A laser welding head hangs beside a robot's tool flange, tilted so that its focus falls near the flange's axis. This part joins the two.

Datum: centre of the flange's face, x forward, z up.

- Flange: ISO 9409-1-50-4-M6, with a 31.5 mm recess, four M6 on a 50 circle and a 6 mm pin hole at radius 25, straight above the centre and midway between two screws.
- Head side: a flat face parallel to the beam, which runs forward and 26° downward. Its fixing pattern is centred at x = 92, z = 60.5, and the bracket lies below it. The face is that of a 12 mm spacer, through which the screws and dowels reach the head.
- Pattern: M5 at ±18 across and ±14 along the beam; two 5 mm dowels at ±18 across.
- Head 2.3 kg, its centre about 150 mm above the axis; its conduit may pull 50 N at x = -209, z = 250.
- The flange screws must be reachable with the bracket in place.
- The head must return to the same spot after removal.
- 240 a year.

What matters here is the 26° angle and a head that comes back to its place. A folded plate would hold neither well enough, so I mill the bracket from solid 6061-T6.

A foot 12 mm thick lies on the flange, and a leg 16 mm thick carries the head. Both are 64 mm wide, and a 9 mm radius eases the inner corner. A round spigot, 3 mm long, centres the foot in the flange's recess, and a pressed 6 mm pin clocks it. The leg has press-fit holes for the two 5 mm dowels, so its screws only clamp.

The leg's lower edge stays about 36 mm above the axis. The upper flange screws lie at 18 mm, so a straight driver passes under the leg.

The conduit's 50 N x 0.33 m and the head's 23 N x 0.15 m put about 20 N m on the foot. Across the two upper screw holes that is about 16 MPa; stiffness sets the thickness, not strength.

The model, in build123d:

```python
"""Head bracket. The origin is the wrist centre, 190 behind the flange's face; -x is forward, z up."""

import math
from typing import NamedTuple
from build123d import *

FLANGE = 190  # wrist centre to the tool flange's face
CLEAR = {3: 3.4, 4: 4.5, 5: 5.5, 6: 6.6, 8: 9, 10: 11, 12: 13.5, 16: 18}
PLAY = 0.04  # a spigot in its H7 seat, on the diameter
PRESS = 0.02  # a bearing in its N7 seat, or a dowel in its hole, on the diameter
DOWN = (Align.CENTER, Align.CENTER, Align.MAX)


def polar(r, angle):
    return r * math.cos(math.radians(angle)), r * math.sin(math.radians(angle))


class Ring(NamedTuple):
    """A bolt circle."""

    pcd: float
    count: int
    size: int
    start: float = 0
    dowel: float = 0

    @property
    def points(self):
        return [polar(self.pcd / 2, self.start + 360 * k / self.count) for k in range(self.count)]

    @property
    def pin(self):
        """The place of the dowel that clocks the joint, midway between two screws."""
        return polar(self.pcd / 2, self.dowel)


def corners(dx, dy, at=(0, 0)):
    return [(at[0] + i * dx, at[1] + j * dy) for i, j in ((1, 1), (-1, 1), (-1, -1), (1, -1))]


def facing(normal, origin):
    """The plane of a machined side. Its x is the piece's x, or on an end the piece's y."""
    return Plane(origin, (0, 1, 0) if normal[0] else (1, 0, 0), normal)


def spun(outline, plane=Plane.XY, mode=Mode.ADD, radius=0):
    """Revolves an outline of (diameter, height) about the plane's normal; radius rounds its corners off the axis."""
    face = Face(Wire.make_polygon([(d / 2, 0, z) for d, z in outline]))
    if radius:
        face = face.fillet_2d(radius, [v for v in face.vertices() if v.X > 0])
    return revolve(plane * face, Axis(plane.origin, plane.z_dir), mode=mode)


def drilled(plane, points, d, depth):
    with Locations(*[plane.location * Pos(*point) for point in points]):
        Cylinder(d / 2, depth, align=DOWN, mode=Mode.SUBTRACT)


def rounded_polygon(points):
    """A face through (x, y) or (x, y, corner radius)."""
    area = sum(a[0] * b[1] - b[0] * a[1] for a, b in zip(points, [*points[1:], points[0]]))
    return with_radii(Face(Wire.make_polygon([p[:2] for p in points[::1 if area > 0 else -1]])), points)


def with_radii(face, points):
    for x, y, r in (p for p in points if len(p) > 2 and p[2]):
        face = face.fillet_2d(r, [face.vertices().sort_by_distance((x, y, 0))[0]])
    return face


def flipped(points):
    """The same places, seen from the other side."""
    return [(x, -y) for x, y in points]


TOOL_RECESS = 31.5
TOOL_BOLTS = Ring(50, 4, 6, 45)
TOOL_PIN = (0, -25)
HEAD_TILT = 26
HEAD_IN_WRIST = Pos(-216, 0, 135) * Rot(0, 90 - HEAD_TILT, 0)
HEAD_HALF, SPACER_T, LEG_T, BRACKET_T, BRACKET_W = 26, 12, 16, 12, 64
HEAD_SCREWS, LEG_END = corners(18, 14, (0, -92)), -114  # a driver passes the foot of the bracket
HEAD_PINS, HEAD_DOWEL = [(-18, -92), (18, -92)], (5, 30)
HEAD_SEAT = facing((1, 0, 0), (HEAD_HALF, 0, 0))
BRACKET_FACE = facing((1, 0, 0), (-FLANGE, 0, 0))
BRACKET_LEG = Plane(HEAD_IN_WRIST * HEAD_SEAT.offset(SPACER_T + LEG_T).location)


def bracket_profile(stock=0):
    at = lambda x, z: tuple((HEAD_IN_WRIST * Pos(x, 0, z)).position)[::2]
    outer, inner = HEAD_HALF + SPACER_T, HEAD_HALF + SPACER_T + LEG_T
    root = (-FLANGE - BRACKET_T - at(inner, 0)[0]) / math.cos(math.radians(HEAD_TILT))
    return rounded_polygon([(stock - FLANGE, -32), (stock - FLANGE, at(outer, 0)[1]), at(outer, 0), at(outer, LEG_END), at(inner, LEG_END), (*at(inner, root), 9), (-FLANGE - BRACKET_T, -32)])


with BuildPart() as bracket:
    extrude(Plane.XZ * bracket_profile(), BRACKET_W / 2, both=True)
    spun([(0, 0), (TOOL_RECESS - PLAY, 0), (TOOL_RECESS - PLAY, 2.5), (TOOL_RECESS - PLAY - 1, 3), (0, 3)], BRACKET_FACE)
    drilled(BRACKET_FACE, TOOL_BOLTS.points, CLEAR[6], BRACKET_T)
    drilled(BRACKET_FACE, flipped([TOOL_PIN]), 6 - PRESS, BRACKET_T)
    drilled(BRACKET_LEG, HEAD_SCREWS, CLEAR[5], LEG_T)
    drilled(BRACKET_LEG, HEAD_PINS, HEAD_DOWEL[0] - PRESS, LEG_T)

result = bracket.part
```
